Each end of our electronics capsule needs a cap that seals it against 100 bar of seawater and takes a tow of 3,730 N. Datum is the face on which a rubber disc sits, outward positive.

- Tube: 38 mm outside, ends at -3. Inside it has a smooth 34 mm bore to 8.8 deep, then M33 x 1 to 20.5 deep.
- Disc: 6 thick, 30 mm hole, slid on from outside and held by an M30 x 1.5 nut 6 long with a 48 mm flange.
- Coupling: a 6 mm cross pin at +30, through a block 9.9 wide and rounded 6.5 mm about the pin. It swings 50° each way.
- Inside: an M8 x 1 feedthrough with 7 mm of thread, on the axis; and a carrier on two M3 screws, 8 mm to one side and 8 mm either way across.
- Two 1.4 mm leads go from the feedthrough to the coupling.

Twenty a year.

One piece of 316 does it all, so the tow crosses no extra joint. It is turned from both ends, then the fork is milled.

The plug carries M33 x 1 at its tip and two O-ring grooves behind it. Their floors are 31.6 mm across, which squeezes a 1.5 mm cord by a fifth in the 34 mm bore. The grooves are 3.1 mm wide, to hold a backup ring too. A flange 48 mm across and 3 thick closes on the tube and backs the disc.

Outboard, the fork is 20 mm across and passes the disc's hole. Its gap is 10 mm, and its throat lies 6.7 mm from the pin, 0.2 clear of the block. Beside the pin hole the two ears keep 46 mm², so the tow pulls them with 80 MPa.

The leads run through a 4 mm hole and out of a 5 x 9 mm window below the throat. The carrier's M3 holes are blind, so they open no leak.

The model, in build123d:

```python
"""Capsule cap."""

from build123d import *

DISC_T = 6
DISC_HOLE = 30
WASHER_D = 48
CAPSULE_BORE = 32
CAP_FLANGE = 3
NUT_T = 6
PLUG_L = 19
SEAL_L = 8.8
SEAL_GROOVE = 3.1
SEAL_DEPTH = 1.2
SEALS_AT = (1, 4.9)
FEED_THREAD = 8
FEED_DEEP = 11
LEAD_HOLE = 4
LEAD_END = 13
WELL_D = 28
CARRIER_SCREW = 8
CARRIER_TAP = 8
FORK_D, FORK_GAP, EAR_R, THROAT, FORK_REACH = 20, 10, 6, 6.7, 24
CROSS_PIN = 6
WINDOW_W, WINDOW_L, WINDOW_AT, WINDOW_FLOOR = 5, 9, 13.2, 1  # the lead's way out of a fork
CAP_END = -CAP_FLANGE - PLUG_L


def corners(profile):
    """A profile of (diameter, z) or (diameter, z, chamfer) as plain (radius, z) corners."""
    plain, out = [Vector(p[0] / 2, p[1]) for p in profile], []
    for k, (given, here) in enumerate(zip(profile, plain)):
        near = (plain[k - 1], plain[(k + 1) % len(plain)])
        out += [here + (n - here).normalized() * given[2] for n in near] if len(given) > 2 else [here]
    return [(p.X, p.Y) for p in out]


def half_section(profile):
    """The face that is revolved about z."""
    return Face(Wire.make_polygon([(r, 0, z) for r, z in corners(profile)]))


def cap_outside(bore, grip, neck):
    """Thread, two seal grooves, flange, disc seat and M30 x 1.5, for discs `grip` thick."""
    seal, floor, z = bore + 1.95, bore + 2 - 2 * SEAL_DEPTH, -CAP_FLANGE
    grooves = [p for at in SEALS_AT[::-1] for p in ((seal, z - at - SEAL_GROOVE), (floor, z - at - SEAL_GROOVE), (floor, z - at), (seal, z - at))]
    return [(bore + 1, CAP_END, 0.7), (bore + 1, z - SEAL_L - 2), (bore - 0.6, z - SEAL_L - 2), (bore - 0.6, z - SEAL_L), (seal, z - SEAL_L, 0.3), *grooves,
            (seal, z), (WASHER_D, z, 0.5), (WASHER_D, 0, 0.5), (DISC_HOLE, 0), (DISC_HOLE, grip - 3.5), (DISC_HOLE - 2.2, grip - 3.5),
            (DISC_HOLE - 2.2, grip - 0.5), (DISC_HOLE, grip - 0.5), (DISC_HOLE, neck, 0.9)]


def cap_inside(hole, end, well):
    """A hole along the axis from z = end, then M8 x 1 for the feedthrough; `well` would sink the thread deeper, and is 0 in this cap."""
    floor = CAP_END + well
    room = [(WELL_D, floor), (WELL_D, CAP_END, 0.5)] if well else []
    return [(0, end), (hole, end), (hole, floor + FEED_DEEP), (FEED_THREAD, floor + FEED_DEEP), (FEED_THREAD, floor), *room]


def fork_cap_profile(bore, grip, well):
    tip = grip + FORK_REACH + EAR_R
    return [*cap_outside(bore, grip, grip + NUT_T), (FORK_D, grip + NUT_T), (FORK_D, tip), (0, tip), *cap_inside(LEAD_HOLE, grip + LEAD_END, well)]


def fork_waste():
    """What is cut from a round end to leave two ears; the pin lies along y, and the ears point to +z."""
    with BuildPart() as waste:
        with BuildSketch(Plane.XZ):
            with Locations((0, -THROAT)):
                Rectangle(2 * FORK_D, FORK_D, align=(Align.CENTER, Align.MIN))
                Rectangle(2 * EAR_R, THROAT, align=(Align.CENTER, Align.MIN), mode=Mode.SUBTRACT)
            Circle(EAR_R, mode=Mode.SUBTRACT)
            Circle(CROSS_PIN / 2)
        extrude(amount=FORK_D, both=True)
        with Locations((0, 0, -THROAT)):
            Box(2 * FORK_D, FORK_GAP, FORK_D, align=(Align.CENTER, Align.CENTER, Align.MIN))
    return waste.part


def lead_window(z):
    with BuildSketch(Plane.XZ.offset(WINDOW_FLOOR)) as window:
        with Locations((0, z)):
            SlotOverall(WINDOW_L, WINDOW_W, rotation=90)
    return window.sketch


CARRIER_SCREWS = [(CARRIER_SCREW, side * CARRIER_SCREW) for side in (-1, 1)]

pin = DISC_T + FORK_REACH
with BuildPart() as cap:
    revolve(half_section(fork_cap_profile(CAPSULE_BORE, DISC_T, 0)), Axis.Z)
    add(Pos(Z=pin) * fork_waste(), mode=Mode.SUBTRACT)
    extrude(lead_window(pin - WINDOW_AT), FORK_D, mode=Mode.SUBTRACT)
    with Locations(*[Pos(x, y, CAP_END) * Rot(X=180) for x, y in CARRIER_SCREWS]):
        Hole(3 / 2, CARRIER_TAP)  # M3

result = cap.part
```
